This piece closes the rear of a small brushed motor and houses its brush gear; positions are from its rear face. The motor's tube, 32 mm in bore, butts against it at 12 mm, and the first 2.5 mm of the tube is a thin lip that can be rolled inward by 0.5 mm. The magnets in the tube begin at 21 mm. A bearing, 10 mm outside, lies from 2 to 6 mm and slides on a wave washer that needs 0.5 mm behind it. The brush holder is a 28 mm disc seated at 6 mm, with two bosses of 6.5 x 9 mm, 10 mm either side of the axis, that pass out to the rear; their 9 mm runs across the line between them. A cap of 40 mm bore slides over the piece and rests on its rear face, held by two M3 screws on a 35 mm circle, in line with the bosses, that reach 5 mm in. The press that closes the motor pins the same two holes, to time the brushes. A pin must reach the 3 mm shaft end from behind. 1,000 a year.

I turn this from aluminium bar, with the bearing seat and the tube's spigot cut in one chucking. The 39.9 mm outside gives the cap 0.1 mm of play.

The spigot is 32.05 mm for a press fit. Its first 2.5 mm is cut down to 31 mm, and the tube's lip is rolled into this groove, so no screws are needed.

A 29 mm room from the 6 mm floor forward takes the brush gear. The bearing seat is 10.01 mm, so the outer ring slides, and it is 4.5 mm deep to include the washer. Behind it a 7 mm hole leaves a lip for the washer and lets the supporting pin through.

Two milled oblong openings, 6.8 x 9.3 mm, pass the bosses and set the holder's angle. The M3 threads are 7 mm deep and stand in the thick rim outside the room.

CAD program (build123d, mm):

```python
"""Rear cover. End bell round the brush gear; the cap sits on it."""

from build123d import *

H7 = 0.01
SPIGOT_TIGHT = 0.05
EDGE = 0.3
LEAD_IN = 0.5
M3 = 3
CAP_PCD = 35
CAP_PLAY = 0.1
CAN_BORE = 32
LIP_L = 2.5
LIP_IN = 0.5
B623 = (3, 10, 4, 5.2)
SHOULDER = 3                                    # a seat's lip is this much narrower
WAVE_T = 0.5                                    # room for the preload washer, which is 0.9 high when free
COVER_D, COVER_L, COVER_FLOOR = 40, 12, 6
COVER_SPIGOT_L = 8
ROOM_D = 29                                     # for the brush gear
COVER_THREAD, COVER_DRILL, M3_CORE = 7, 9, 2.5
BOSS_D = 6.8
SOCKET_SPAN = 2.5
TERMINAL_X = 10
UP = (Align.CENTER, Align.CENTER, Align.MIN)


def rod(d, start, end, mode=Mode.ADD):
    """Adds a cylinder on the axis to the part in hand."""
    with Locations((0, 0, start)):
        Cylinder(d / 2, end - start, align=UP, mode=mode)


def bore(d, start, end):
    rod(d, start, end, Mode.SUBTRACT)


def rims(part, *places):
    """The round edges at each (diameter, z)."""
    return [e for e in part.edges().filter_by(GeomType.CIRCLE) for d, z in places
            if abs(2 * e.radius - d) < 1e-3 and abs(e.arc_center.Z - z) < 1e-3]


def oblongs(d):
    """One round each boss of the brush holder."""
    with BuildSketch() as s:
        with PolarLocations(TERMINAL_X, 2):
            SlotCenterToCenter(SOCKET_SPAN, d, rotation=90)
    return s.sketch


outside, spigot, length = COVER_D - CAP_PLAY, CAN_BORE + SPIGOT_TIGHT, COVER_L + COVER_SPIGOT_L
with BuildPart() as p:
    rod(outside, 0, COVER_L)
    rod(CAN_BORE - 2 * LIP_IN, COVER_L, length)
    rod(spigot, COVER_L + LIP_L, length)
    bore(ROOM_D, COVER_FLOOR, length)
    bore(B623[1] + H7, COVER_FLOOR - B623[2] - WAVE_T, COVER_FLOOR)
    bore(B623[1] - SHOULDER, 0, COVER_FLOOR)
    chamfer(rims(p, (outside, 0), (outside, COVER_L), (spigot, length)), EDGE)
    chamfer(rims(p, (B623[1] + H7, COVER_FLOOR)), LEAD_IN)
    extrude(oblongs(BOSS_D), COVER_FLOOR, mode=Mode.SUBTRACT)
    with PolarLocations(CAP_PCD / 2, 2):
        bore(M3_CORE, 0, COVER_DRILL)
        bore(M3, 0, COVER_THREAD)

result = p.part
```
